The piston of this air cylinder runs in a honed 32 mm barrel at up to 500 mm/s and 1.0 MPa (proof 1.5 MPa). Measure from its front face, which is flat where it meets a rubber stop of 27 mm diameter.

It carries:
- the rod: 15.92 mm shank with a shoulder, then a 12.03 mm tenon 6.9 mm long, whose end is hollow, 9 mm across. The joint has to be airtight and take 3.5 kN;
- a split ring magnet, 31 x 24 x 4 mm, for switches outside the barrel;
- a seal, 32 x 25 x 2.4 mm, which must stay within 10.5 mm of the front face, short of an air hole;
- a clip-on rubber ring at the rear, 27 mm across and 1.8 mm thick. Its bore is 20.4 mm, with a lip of 19 mm bore and 0.6 mm thickness.

The rear ring's struck face lies at 13.3 mm, and metal must not strike there. We build 20,000 a year.

Less moving mass means a softer blow, so the piston is 6061-T6, turned from bar. Rim, grooves and rod socket come from one chucking, and the rear hub from a second.

At 31.8 mm across it clears the barrel by 0.1 mm all round. The magnet goes in front, in a groove 4.1 mm wide, and lies 0.4 mm below the rim. The seal's groove is 25 mm across and 2.6 mm wide, and ends at 10.1 mm, inside the 10.5 mm allowed. The flange behind it is 1.4 mm thick and seats the rubber ring.

The hub has a 19 mm groove and a 20 mm bead for the ring's lip. It ends at 12.7 mm, so the rubber stands 0.6 mm proud and takes the blow.

The rod's shoulder sits 6 mm deep in a 16 mm socket. The 12 mm hole takes the tenon as a press fit, wetted with sealing compound to make it airtight. Its last 2 mm widen to 14 mm, and the tenon's hollow end is flared into this countersink to carry the pull.

The part in FreeCAD (millimetres):

```python
"""Piston."""

import FreeCAD as App
import Part
from FreeCAD import Vector

BORE = 32
STROKE = 10
TRAVEL = STROKE + 0.2  # from stop to stop, so that the stroke stays within +1/0
EDGE = 0.3  # chamfer on turned edges
BODY_L = 33 + STROKE
RING_T = 1.5
RING_AT = 2.5
COLLAR_AT = RING_AT + RING_T  # the collar that guides the rod lies behind a retaining ring in the barrel's mouth
PLATE_AT = BODY_L - 4.5
BUMPER_T = 1.8
BUMPER_PROUD = 0.6  # beyond its hub, so that metal does not meet metal
HUB_D, HUB_L = 20, BUMPER_T - BUMPER_PROUD
HUB_GROOVE_D, HUB_GROOVE_W = 19, 0.7  # the bumper's lip snaps into it
ROD_BORE = 16
SPIGOT_END = 9.2
COLLAR_L = SPIGOT_END + HUB_L
PISTON_D = BORE - 0.2
PISTON_AT = COLLAR_AT + COLLAR_L + BUMPER_PROUD  # rod out
PISTON_L = PLATE_AT - PISTON_AT - TRAVEL - BUMPER_PROUD
PISTON_RIM_L = PISTON_L - HUB_L  # its end seats the rear bumper
MAGNET_ID = 24
MAGNET_T = 4
MAGNET_GROOVE_AT, MAGNET_GROOVE_W = 2, MAGNET_T + 0.1
SEAL_GROOVE_D, SEAL_GROOVE_W, SEAL_GROOVE_AT = 25, 2.6, 7.5
SOCKET_DEPTH, TENON_HOLE = 6, 12  # the rod's shoulder seats in the socket
FLARE_D, FLARE_L = 14, 2


def half_section(profile):
    """The face that a list of (diameter, z) encloses, beside the axis."""
    points = [Vector(d / 2, 0, z) for d, z in profile]
    return Part.Face(Part.makePolygon(points + points[:1]))


def band(inner_d, outer_d, at, width):
    """The half section of a plain ring or groove."""
    return half_section([(inner_d, at), (outer_d, at), (outer_d, at + width), (inner_d, at + width)])


def turned(section):
    """The solid that a half section sweeps around the axis."""
    return section.revolve(Vector(0, 0, 0), Vector(0, 0, 1), 360)


def rims(part, diameter, *heights):
    """A part's circular edges of that diameter, at those heights."""
    return [edge for edge in part.Edges
            if isinstance(edge.Curve, Part.Circle)
            and abs(edge.Curve.Radius - diameter / 2) < 1e-4
            and any(abs(edge.Curve.Center.z - z) < 1e-4 for z in heights)]


def bumper_hub(bore, seat):
    """The half section of the hub that a bumper snaps onto: a groove at the seat, then a bead with a lead-in."""
    bead, end = seat + HUB_GROOVE_W, seat + HUB_L
    return half_section([(bore, seat), (HUB_GROOVE_D, seat), (HUB_GROOVE_D, bead), (HUB_D, bead),
                         (HUB_D, end - EDGE), (HUB_D - 2 * EDGE, end), (bore, end)])


piston = turned(band(TENON_HOLE, PISTON_D, 0, PISTON_RIM_L))
piston = piston.fuse(turned(bumper_hub(TENON_HOLE, PISTON_RIM_L))).removeSplitter()
# Socket for the rod, and the countersink that its end is flared into
piston = piston.cut(Part.makeCylinder(ROD_BORE / 2, SOCKET_DEPTH))
piston = piston.cut(Part.makeCone(TENON_HOLE / 2, FLARE_D / 2, FLARE_L, Vector(0, 0, PISTON_L - FLARE_L)))
piston = piston.makeChamfer(EDGE, rims(piston, PISTON_D, 0, PISTON_RIM_L) + rims(piston, ROD_BORE, 0)
                            + rims(piston, TENON_HOLE, SOCKET_DEPTH))
piston = piston.cut(turned(band(MAGNET_ID, BORE, MAGNET_GROOVE_AT, MAGNET_GROOVE_W)))
piston = piston.cut(turned(band(SEAL_GROOVE_D, BORE, SEAL_GROOVE_AT, SEAL_GROOVE_W)))

result = piston
Part.show(result)
```
